Joins a servo motor to a grease-filled reducer in the two largest joints of a robot arm. 600 a year.

Distances are from the reducer's rear face:

- Reducer: 107 mm across, with a centring recess 77 mm wide and 2.3 mm deep. An O-ring in its face lies between 81 and 87 mm. Eight M5 screws on a 96 mm circle pass on through this part into the robot's casting.
- Motor: its face lies 10 mm behind. 60 mm frame, 50 mm pilot 2.5 mm high, four M5 screws on a 70 mm circle at 45°, entering from the motor's side.
- Shaft: 14 mm, with a 17 mm ground shoulder where it passes through.
- The casting's seat is 107 H7. The reducer alone does the centring there.
- Grease must not reach the motor.
- Peak reaction torque: 167 N m. Motor and reducer axes within 0.03 mm.

Concentricity decides the process. Motor pilot, seal bore and rim are turned in one chucking, and the spigot follows in jaws bored to that rim. The metal is 6061, left bare.

A 76.98 mm spigot, 2 mm high, centres the part in the reducer. The rim is only 106.5 mm, so it never competes with the reducer for the casting's 107 mm seat.

Grease is held back by a 17 x 28 x 5 lip seal on the shaft's shoulder, in its own bore behind the motor's pilot. Outside the spigot, the flat face stays unbroken from 77 to 90.5 mm, where the O-ring seals.

The motor's M5 threads run right through 12 mm and lie inside the O-ring, so their screws need thread lock as a seal. The eight outer holes are plain, 5.5 mm. At 167 N m each screw's share is 167 / 0.048 / 8 = 435 N, carried by friction under its clamping.

The part in CadQuery (millimetres):

```python
"""Motor adapter 60."""

import cadquery as cq

CLEAR = 5.5  # M5, ISO 273, medium
LEAD_IN = 0.5
RIM = 0.3
PLAY = 0.02

# A servo motor's frame, here with the standard 60 mm flange
FRAME_PILOT = 50
FRAME_CIRCLE = 70
FRAME_SCREW = 5
FRAME_SCREWS = 4
FRAME_LAND = 17  # the shaft's shoulder, on which a seal can run
MOTOR_PILOT_L = 2.5

# A strain wave unit
GEAR_D = 107
GEAR_CIRCLE = 96
GEAR_SCREWS = 8
GEAR_25_RECESS = 77

ADAPTER_T = 10
SEAL_60 = (FRAME_LAND, 28, 5)
ADAPTER_60_SPIGOT = (GEAR_25_RECESS, 2)  # the diameter and height of what centres it in the reducer

back, front = -ADAPTER_T, ADAPTER_60_SPIGOT[1]
floor = back + MOTOR_PILOT_L + 0.5
lip = SEAL_60[0] / 2 + 2
seat = SEAL_60[1] / 2
pilot = FRAME_PILOT / 2
outside = (GEAR_D - 0.5) / 2
spigot = (ADAPTER_60_SPIGOT[0] - PLAY) / 2

# The turned section (r, z), with its chamfers
ADAPTER_60_PROFILE = [
    (lip, front),
    (lip, floor + SEAL_60[2]),
    (seat, floor + SEAL_60[2]),
    (seat, floor + LEAD_IN),
    (seat + LEAD_IN, floor),
    (pilot, floor),
    (pilot, back + LEAD_IN),
    (pilot + LEAD_IN, back),
    (outside - LEAD_IN, back),
    (outside, back + LEAD_IN),
    (outside, -RIM),
    (outside - RIM, 0),
    (spigot, 0),
    (spigot, front - RIM),
    (spigot - RIM, front),
]

adapter = (
    cq.Workplane("XZ")
    .polyline(ADAPTER_60_PROFILE)
    .close()
    .revolve(360, (0, 0), (0, 1))
    # clearance holes for the reducer's screws
    .faces("<Z")
    .workplane(origin=(0, 0, 0))
    .polarArray(GEAR_CIRCLE / 2, 0, 360, GEAR_SCREWS)
    .hole(CLEAR)
    # tapped holes for the motor's screws
    .faces("<Z")
    .workplane(origin=(0, 0, 0))
    .polarArray(FRAME_CIRCLE / 2, 45, 360, FRAME_SCREWS)
    .hole(FRAME_SCREW)
)

result = adapter
```
